This is the moving half of a drone arm's folding joint. The datum is the point where the split face crosses the arm's axis, with x outward. It must hold a 30 mm carbon tube that starts at x = 4, and fix it against turning. It swings 120° on an upright 6 mm pin at x = 0, y = −26, inside a fork with a 17 mm gap, where a 1 mm friction washer lies beneath it and a sprung 8 mm sleeve round the pin presses on it from above.

On the other side a hand screw with a 60° cone comes in along −y at x = 7. The fork's tab begins at y = 23.3, and the cone is 8.2 mm wide at y = 23. Tightening must pull the split faces together without play. The joint carries 33 N m of bending from rotor lift. Leads in a 12 mm sleeve cross the split and bend as it folds. It gets wet with chemicals, and 1,800 are made each year.

At 1,800 a year an extrusion die earns its cost: the bar's section gives the flange's top and underside, 38 mm apart at most. The rest, the knuckle too, is milled in 6061-T6 and anodised.

The flange is 14 mm thick and butts flat on the fork, taking compression from bending. The tongue is 15 mm high, which leaves 1 mm below for the washer and 1 mm above, which the sleeve spans. The knuckle has at least 2.8 mm of metal round the pin.

The cone's seat is 8.4 mm wide at y = 23 and lies at x = 7.1. That is 0.1 mm outboard of the screw, so the cone draws the faces shut.

The tube enters a 30.1 mm socket, 50 mm deep and 36 mm outside. A saw slit and an M3 screw pinch it, and a second M3 from above keys it. The 24 mm passage is rounded by 3 mm at the split so that the leads do not chafe.

The model, in CadQuery:

```python
"""Hinge tongue."""

import math
import cadquery as cq

X, Y, Z = cq.Vector(1, 0, 0), cq.Vector(0, 1, 0), cq.Vector(0, 0, 1)
CLEAR = {2.5: 2.9, 3: 3.4, 4: 4.5, 5: 5.5}
LEAD_IN = 0.5
TUBE_D = 30
SLIT = 1
FLANGE_T, SOCKET_END, SOCKET_D, TUBE_STOP, HINGE_BORE = 14, 54, 36, 4, 24
SOCKET_BORE, MOUTH_R = TUBE_D + 0.1, 3  # the leads bend over the rounded mouths of the split faces
HINGE_SECTION = [(-36, -15, 1), (-17, -15, 8), (-10, -19, 3), (12, -19, 3), (32, -8, 3),
                 (32, 8, 3), (12, 19, 3), (-10, 19, 3), (-17, 15, 8), (-36, 15, 1)]
PIN_Y, PIN_D, PIN_L, PIN_LEAD_IN, KNUCKLE_R = -26, 6, 30, 0.3, 6.5
CHEEK_Y, KNUCKLE_FLAT_Y = -19, -20.2
TONGUE_T = 15
EAR_L, EAR_END, EAR_HALF, EAR_BLEND, EAR_SCREW_Y, EAR_SEAT = 12, -25.5, 6, 8.5, -21.5, 5
EAR_X = SOCKET_END - EAR_L / 2
SPOT_D, CROSS_X, CROSS_SEAT = 6, 34, 17.8
SAW_D, SAW_X, SAW_Y = 50, 41, -38  # where the slitting saw stops
LOCK_X, LOCK_FACE = 7, 23
CONE_ANGLE = 60
CONE_SEAT_D = 8.4
CONE_HOLE = 4.5
CONE_DRAW = 0.1  # the tongue's seat lies so far outboard of the screw, whose cone thus draws the flanges together
CONE_SLOPE = math.tan(math.radians(CONE_ANGLE / 2))
CONE_SEAT = (LOCK_X + CONE_DRAW, LOCK_FACE, 0)


def rod(at, way, d, length):
    return cq.Workplane(cq.Plane(origin=at, normal=way)).circle(d / 2).extrude(length)


def edge_at(*point):
    """Selects the edge whose centre is nearest to a point."""
    return cq.selectors.NearestToPointSelector(point)


# flange, trimmed to the hinge's section
section = (
    cq.Workplane("YZ", origin=(-SOCKET_END, 0, 0))
    .polyline([(y, z) for y, z, _ in HINGE_SECTION])
    .close()
    .extrude(2 * SOCKET_END)
)
for y, z, radius in HINGE_SECTION:
    section = section.edges(edge_at(0, y, z)).fillet(radius)

flange = (
    cq.Workplane("XY")
    .box(FLANGE_T, LOCK_FACE - CHEEK_Y, 2 * PIN_L, centered=(False, False, True))
    .translate((0, CHEEK_Y, 0))
    .intersect(section)
)

# knuckle and its web
back = PIN_Y - KNUCKLE_R
flat_x = -math.sqrt(KNUCKLE_R**2 - (KNUCKLE_FLAT_Y - PIN_Y) ** 2)
tongue = (
    cq.Workplane("XY", origin=(0, 0, -TONGUE_T / 2))
    .moveTo(0, CHEEK_Y)
    .lineTo(FLANGE_T, CHEEK_Y)
    .lineTo(FLANGE_T, back)
    .lineTo(0, back)
    .threePointArc((-KNUCKLE_R, PIN_Y), (flat_x, KNUCKLE_FLAT_Y))
    .lineTo(0, KNUCKLE_FLAT_Y)
    .close()
    .extrude(TONGUE_T)
    .edges(edge_at(FLANGE_T, back, 0))
    .fillet(4)
)

# socket with its clamping ear
socket = rod((FLANGE_T, 0, 0), X, SOCKET_D, SOCKET_END - EAR_L - FLANGE_T)
ear = (
    rod((SOCKET_END - EAR_L, 0, 0), X, SOCKET_D, EAR_L)
    .union(cq.Workplane("XY", origin=(EAR_X, EAR_END / 2, 0)).box(EAR_L, -EAR_END, 2 * EAR_HALF))
    .edges("|X")
    .edges(">>Y[1]")
    .fillet(EAR_BLEND)
    .edges("|X")
    .edges("<Y")
    .fillet(1)
)

piece = (
    flange.union(tongue)
    .union(socket)
    .union(ear)
    .cut(rod((SOCKET_END, 0, 0), -X, SOCKET_BORE, SOCKET_END - TUBE_STOP))
    .cut(rod((SOCKET_END, 0, 0), -X, HINGE_BORE, SOCKET_END))
    .edges(edge_at(0, 0, 0))
    .fillet(MOUTH_R)
    .edges(edge_at(SOCKET_END, 0, 0))
    .chamfer(LEAD_IN)
)

slit = (
    cq.Workplane("XY", origin=(SOCKET_END, SAW_Y, 0))
    .slot2D(2 * (SOCKET_END - SAW_X) + SAW_D, SAW_D)
    .extrude(SLIT / 2, both=True)
)
cone_seat = cq.Solid.makeCone(
    CONE_SEAT_D / 2, CONE_HOLE / 2, (CONE_SEAT_D - CONE_HOLE) / 2 / CONE_SLOPE, cq.Vector(*CONE_SEAT), -Y
)

result = (
    piece.cut(slit)
    .cut(rod((0, PIN_Y, PIN_L), -Z, PIN_D, 2 * PIN_L))
    .edges(edge_at(0, PIN_Y, TONGUE_T / 2))
    .chamfer(PIN_LEAD_IN)
    .cut(rod((EAR_X, EAR_SCREW_Y, EAR_SEAT), Z, SPOT_D, SOCKET_D))
    .cut(rod((EAR_X, EAR_SCREW_Y, EAR_SEAT), -Z, CLEAR[3], EAR_SEAT))
    .cut(rod((EAR_X, EAR_SCREW_Y, 0), -Z, 3, SOCKET_D / 2))
    .cut(rod((CROSS_X, 0, CROSS_SEAT), Z, SPOT_D, 2))
    .cut(rod((CROSS_X, 0, CROSS_SEAT), -Z, 3, 5))
    .cut(rod(CONE_SEAT, -Y, CONE_HOLE, LOCK_FACE - HINGE_BORE / 2))
    .cut(cq.Workplane(obj=cone_seat))
)
```
